A robot's dispensing valve hangs from this shaft, which rises, falls and turns. 200 a year.

Heights from the shaft's lower end, mm:
- 0 to 40: tool clamp, 16 H7 bore, two M5 set screws on one side.
- 213 to 220: plastic wiper bush, 16.5 bore, through which the shaft slides 100.
- 230 to 239 and 285 to 294: bearings, 15 bore. A 1.5 thick support ring lies under the lower one. A wave spring on the upper inner ring must preload both with 120 N.
- 295.5 to 304: M15 x 1 locknut.
- 305 to 327: 1 mm sensor disc and pulley, 12 bore, to be clamped endways; set screw on the same side as below. The disc's hole has a flat on that side too, which sets its angle.

The tool weighs 2 kg, centred 8 below the shaft's end and 66 off its axis. It accelerates sideways at 7 m/s². Drive torque reaches 1.2 N m. Glue spatters on the exposed part.

Bending stiffness sizes it. The tool's 14 N acts 242 mm below the lower bearing, so a 16 mm shank bends 14 x 242³/(3 x 205,000 x 3,190) = 0.10 mm. The 15 mm part between the bearings, 55 mm apart, bends too and adds 14 x 242² x 55/(3 x 205,000 x 2,485) = 0.03 mm: 0.13 mm in all. A 12 mm shaft would bend three times that. Stress is minor: 4.6 N m at the 14.4 mm undercut gives 16 MPa.

C45 is turned between centres, so all diameters share one axis, then ground and given 15 µm of hard chrome against glue and the wiper. The chrome adds 0.03 mm to a diameter, so only the shank gets it, ground to 15.94 mm first; all from the shoulder up is masked. Without a seat at each end the centres couldn't hold it, so the lower end has a 60° centre hole, 2.5 mm with a 5.3 mm mouth, and the M5 hole a 60° mouth 7 mm wide. That mouth takes 2.4 mm of the 12 mm thread and leaves 9.6 mm.

The shoulder at 228.5 mm carries the support ring. The lower bearing seat is 15.00 mm. Above it the shaft drops to 14.99 mm, so the upper ring slides and the wave spring can load both bearings. A relief groove ends the M15 x 1 thread.

The 12 mm top journal stops 1 mm below the pulley's top. An M5 end screw can then clamp pulley and disc against the shoulder. Flats 1 mm deep at both ends take the set screws and keep their burrs off the fits.

The model, in build123d:

```python
"""Tool shaft."""

from functools import cache
from build123d import *

UP, DOWN = (0, 0, 1), (0, 0, -1)
CUT = Mode.SUBTRACT
PITCH = {3: 0.5, 4: 0.7, 5: 0.8, 6: 1}
TAP_DRILL = {3: 2.5, 4: 3.3, 5: 4.2, 6: 5}
SPINDLE_BEARING = (15, 32, 9, 20.4)  # 6002
SHAFT_D = 16
SHAFT_END = 244
SHAFT_FLAT = 1
SHANK_D = SHAFT_D - 0.03
HOUSING_Z = (470, 538)
HOUSING_LIP = 4
LOWER_BEARING = HOUSING_Z[0] + HOUSING_LIP
SUPPORT_RING_T = 1.5
WAVE_SPRING = (15.2, 20, 1.5)  # bore, outside, height as fitted
LOCKNUT_Z = HOUSING_Z[1] + WAVE_SPRING[2]
R_SEAT, R_SEAT_D = 549, 12
R_BELT_Z = 563.5
R_BELT_W = 6
R_PULLEY_RIM = 1.5
R_PULLEY_TOP = R_BELT_Z + R_BELT_W + R_PULLEY_RIM
END_SCREW = 5
END_THREAD = 12
END_MOUTH = 7  # the upper centre's seat, in the end screw's hole
CENTRE_HOLE = (2.5, 5.3, 5.5)  # in the lower end: drill, mouth, depth
SHAFT_TOP = R_PULLEY_TOP - 1  # the pulley stands proud, so the end screw clamps it and the sensor disc to the shaft's shoulder
COLLAR_H = 40


def both(half, middle=0):
    return middle - half, middle + half


def block(xs, ys, zs, mode=Mode.ADD):
    with Locations(tuple(sum(span) / 2 for span in (xs, ys, zs))):
        Box(*(abs(b - a) for a, b in (xs, ys, zs)), mode=mode)


def facing(points, way, start=0):
    return Locations(*(Plane(Vector(p) + Vector(way) * start, z_dir=way).location for p in points))


def rod(points, way, d, length, mode=Mode.ADD, start=0):
    with facing(points, way, start):
        Cylinder(d / 2, length, align=(Align.CENTER, Align.CENTER, Align.MIN), mode=mode)


def drill(points, way, d, depth, start=0):
    rod(points, way, d, depth, CUT, start)


def tap(points, way, m, depth):
    """A blind thread, drilled three pitches deeper."""
    drill(points, way, TAP_DRILL[m], depth + 3 * PITCH[m])
    drill(points, way, m, depth)


def centre_seat(points, way, d, mouth):
    """A 60 degree mouth for the lathe's centre, on a hole of diameter d."""
    with facing(points, way):
        Cone(mouth / 2, d / 2, (mouth - d) / 2 * 3**0.5, align=(Align.CENTER, Align.CENTER, Align.MIN), mode=CUT)


def turned(profile, mode=Mode.ADD):
    """profile: (diameter, z) corners of the half section."""
    with BuildSketch(Plane.XZ) as section:
        with BuildLine():
            Polyline([(d / 2, z) for d, z in profile], close=True)
        make_face()
    add(revolve(section.sketch, Axis.Z, mode=Mode.PRIVATE), mode=mode)


SHAFT_SHOULDER, JOURNAL_END = LOWER_BEARING - SUPPORT_RING_T, LOWER_BEARING + SPINDLE_BEARING[2] + 1
SLIDING_D = SPINDLE_BEARING[0] - 0.01  # the upper inner ring slides on it, so that the wave spring preloads both bearings
SHAFT_UNDERCUT, SHAFT_RELIEF = (14.4, SHAFT_SHOULDER, SHAFT_SHOULDER + 1), (13.4, LOCKNUT_Z - 0.5, LOCKNUT_Z + 1.5)
SHAFT_PROFILE = [(d, z - SHAFT_END) for d, z in [
    (0, SHAFT_END), (SHAFT_D - 1, SHAFT_END), (SHANK_D, SHAFT_END + 0.5), (SHANK_D, SHAFT_SHOULDER),
    SHAFT_UNDERCUT[:2], SHAFT_UNDERCUT[::2], (SPINDLE_BEARING[0], SHAFT_UNDERCUT[2]), (SPINDLE_BEARING[0], JOURNAL_END), (SLIDING_D, JOURNAL_END),
    (SLIDING_D, SHAFT_RELIEF[1]), SHAFT_RELIEF[:2], SHAFT_RELIEF[::2], (SPINDLE_BEARING[0], SHAFT_RELIEF[2]),
    (SPINDLE_BEARING[0], R_SEAT - 0.5), (SPINDLE_BEARING[0] - 1, R_SEAT), (R_SEAT_D - 0.02, R_SEAT), (R_SEAT_D - 0.02, SHAFT_TOP - 0.5), (R_SEAT_D - 1, SHAFT_TOP), (0, SHAFT_TOP)]]


@cache
def make_tool_shaft():
    """Flats for the set screws at both ends; M15 x 1 for the locknut, and a thread in the top for the end screw. It is turned between centres."""
    with BuildPart() as part:
        turned(SHAFT_PROFILE)
        block(both(SHAFT_D), (-SHAFT_D, SHAFT_FLAT - SHAFT_D / 2), (0, COLLAR_H - 1), CUT)
        block(both(SHAFT_D), (-SHAFT_D, SHAFT_FLAT - R_SEAT_D / 2), (R_SEAT - SHAFT_END, SHAFT_TOP - SHAFT_END), CUT)
        tap([(0, 0, SHAFT_TOP - SHAFT_END)], DOWN, END_SCREW, END_THREAD)
        centre_seat([(0, 0, SHAFT_TOP - SHAFT_END)], DOWN, TAP_DRILL[END_SCREW], END_MOUTH)
        drill([(0, 0, 0)], UP, CENTRE_HOLE[0], CENTRE_HOLE[2])
        centre_seat([(0, 0, 0)], UP, *CENTRE_HOLE[:2])
    return part.part


result = make_tool_shaft()
```
